Three electric push rods lift the brushes of a sweeper. Each hangs from an 8 mm pin held between two equal posts on the deck; design the post. With six per machine we use 1,800 a year.

All positions are from the pin's axis. The rod's eye is 20 mm wide. Its gearbox is 44 mm wide, starts 14 mm below the pin, and reaches 22 mm behind it and 60 mm ahead. In use the rod swings about 5° forward and 6° back. The top of the steel deck, 6 mm thick, lies 106 mm below. The deck's opening for the rod ends 32 to 34 mm behind the pin, and you may cut the deck further back to locate the post.

The strongest rod can pull down with 1,800 N when it stalls, shared by its two posts. Expect damp and dust.

The gearbox is wider than the gap between the posts, so a straight post under the pin would run into it. This one stands behind the gearbox and reaches forward over it.

The column's front edge is 36 mm behind the pin. With the rod swung fully back, that leaves at least 9 mm to the gearbox. The arm's lower edge slopes, and its front corner is cut away, to stay clear as the gearbox tilts.

Each post takes 900 N. At the top of the column the section is about 25 × 4 mm and the load acts 48 mm off its middle, which gives some 115 MPa with the direct pull. That is half the yield of S235.

It is a flat laser-cut plate, 4 mm thick, with an 8.3 mm pin hole. A tenon 24 mm long sits in the deck and places the post for welding. It is 5.5 mm deep, so it stays inside the 6 mm plate.

CAD program (OpenSCAD, mm):

```openscad
// Rod post. Reaches over a push rod's gearbox to its upper pin.

$fn = 96;

DECK_Z = 448;
DECK_T = 6;
DECK_TOP = DECK_Z + DECK_T;
LUG_T = 4;
ROD_PIN_Z = 560;
POST_FOOT = [36, 84];  // a post's foot, from the pin
POST_TENON = 24;

// A polygon with round corners.
module rounded(radius, points) {
    offset(r = radius)
        offset(r = -2 * radius)
            offset(delta = radius)
                polygon(points);
}

foot = DECK_TOP - ROD_PIN_Z;
front = POST_FOOT[0];
rear = POST_FOOT[1];

module post() {
    rotate([90, 0, 0])
        linear_extrude(height = LUG_T, center = true)
            difference() {
                union() {
                    rounded(3, [
                        [-13, -5], [-5, -12], [front, -7], [front, foot],
                        [rear, foot], [front + 20, 14], [-13, 14]
                    ]);
                    translate([(front + rear) / 2, foot])
                        square([POST_TENON, 2 * (DECK_T - 0.5)], center = true);
                }
                circle(d = 8.3);
            }
}

post();
```
